Beside the pallet opening of a laser cutter stands a small control desk. This part is its front and its sloping button panel.

Measure inward from the desk's outer side, back from its front and up from the floor:

- Side walls of 2 mm sheet stand at 0 and 227 mm inward, begin with the front at 180 mm up, and carry the panel up to the top. A short cheek stands at 302 mm, from 705 mm up.
- The bed's top edge is 880 mm high and begins 270 mm back.
- Pallet wheels and their track pass from 294 mm inward, up to 638 mm high.
- Seven buttons for 22 mm holes, with nuts 26 mm across flats; gloved hands use them.
- A press of 100 N on any button.
- Indoor use, dust.
- 200 a year.

Front and panel are one 2 mm DC01 sheet with a single bend, so no seam lies where the operator's hands rest. It is laser-cut, folded, welded to the walls and powder-coated.

The panel rises from 790 mm at the front to 880 mm at the bed, a slope of 18.5° toward the operator. Up there it is 302 mm wide. Below 640 mm that width would foul the pallet track, so the front steps back to 252 mm at 705 and to 227 mm at 640, where it meets the inner wall.

The 22.3 mm holes stand 62 mm apart, four over three, with 85 mm between rows for gloves.

A press midway over the 223 mm between walls, carried by a strip 100 mm wide less its hole, gives 5575/52 = 107 MPa. DC01 yields at about 140.

The model, in FreeCAD:

```python
"""Desk front. X counts from the machine's middle: the desk's outer side is at 1202, and inward is toward -X.
Y counts back from the desk's front, and Z up from the floor."""

import math
import FreeCAD as App
import Part
from FreeCAD import Vector

SHEET = 2  # thickness; the inner bend radius is the same
SEAM = 1
BED_X = 1200
BED_Y = (270, 5150)
BED_TOP = 880
POST_OUT, POST_DEEP = BED_X + SHEET, BED_Y[0] - SEAM
DESK_Z, DESK_STEPS = (180, 790), ((975, 640), (950, 705), (900, BED_TOP))
DESK_SLOPE = math.degrees(math.atan2(BED_TOP - DESK_Z[1], POST_DEEP))
BUTTON_X, BUTTON_ROWS = [944 + 62 * k for k in range(4)], (185, 100)

DESK = App.Placement(Vector(0, 0, DESK_Z[1]), App.Rotation(Vector(1, 0, 0), DESK_SLOPE))
BUTTONS = [DESK * App.Placement(Vector(x, y, 0), App.Rotation()) for k, y in enumerate(BUTTON_ROWS) for x in BUTTON_X[k:]]

inner = DESK_STEPS[-1][0]
slope = math.radians(DESK_SLOPE)

# The bend's two arcs share a centre
bend_y = 2 * SHEET
bend_z = DESK_Z[1] - 2 * SHEET * math.tan((math.pi / 2 - slope) / 2)


def bend(radius):
    """Start, middle and end of a bend arc, from the sloped top to the upright front."""
    angles = (math.pi / 2 + slope, 3 * math.pi / 4 + slope / 2, math.pi)
    return [Vector(inner, bend_y + radius * math.cos(a), bend_z + radius * math.sin(a)) for a in angles]


outside, inside = bend(2 * SHEET), bend(SHEET)
top_outside = Vector(inner, POST_DEEP, BED_TOP)
top_inside = top_outside + Vector(0, SHEET * math.sin(slope), -SHEET * math.cos(slope))
foot_outside = Vector(inner, 0, DESK_Z[0])
foot_inside = Vector(inner, SHEET, DESK_Z[0])

profile = Part.Wire([
    Part.LineSegment(top_outside, outside[0]).toShape(),
    Part.Arc(*outside).toShape(),
    Part.LineSegment(outside[2], foot_outside).toShape(),
    Part.LineSegment(foot_outside, foot_inside).toShape(),
    Part.LineSegment(foot_inside, inside[2]).toShape(),
    Part.Arc(*inside[::-1]).toShape(),
    Part.LineSegment(inside[0], top_inside).toShape(),
    Part.LineSegment(top_inside, top_outside).toShape(),
])
front = Part.Face(profile).extrude(Vector(POST_OUT - inner, 0, 0))

for x, z in DESK_STEPS[:-1]:
    front = front.cut(Part.makeBox(x - inner, SHEET, z - DESK_Z[0], Vector(inner, 0, DESK_Z[0])))

hole = Part.makeCylinder(22.3 / 2, 4 * SHEET, Vector(0, 0, -2 * SHEET))  # IEC 60947-5-1 D22
for button in BUTTONS:
    front = front.cut(hole.transformed(button.toMatrix()))

result = front.removeSplitter()
Part.show(result)
```
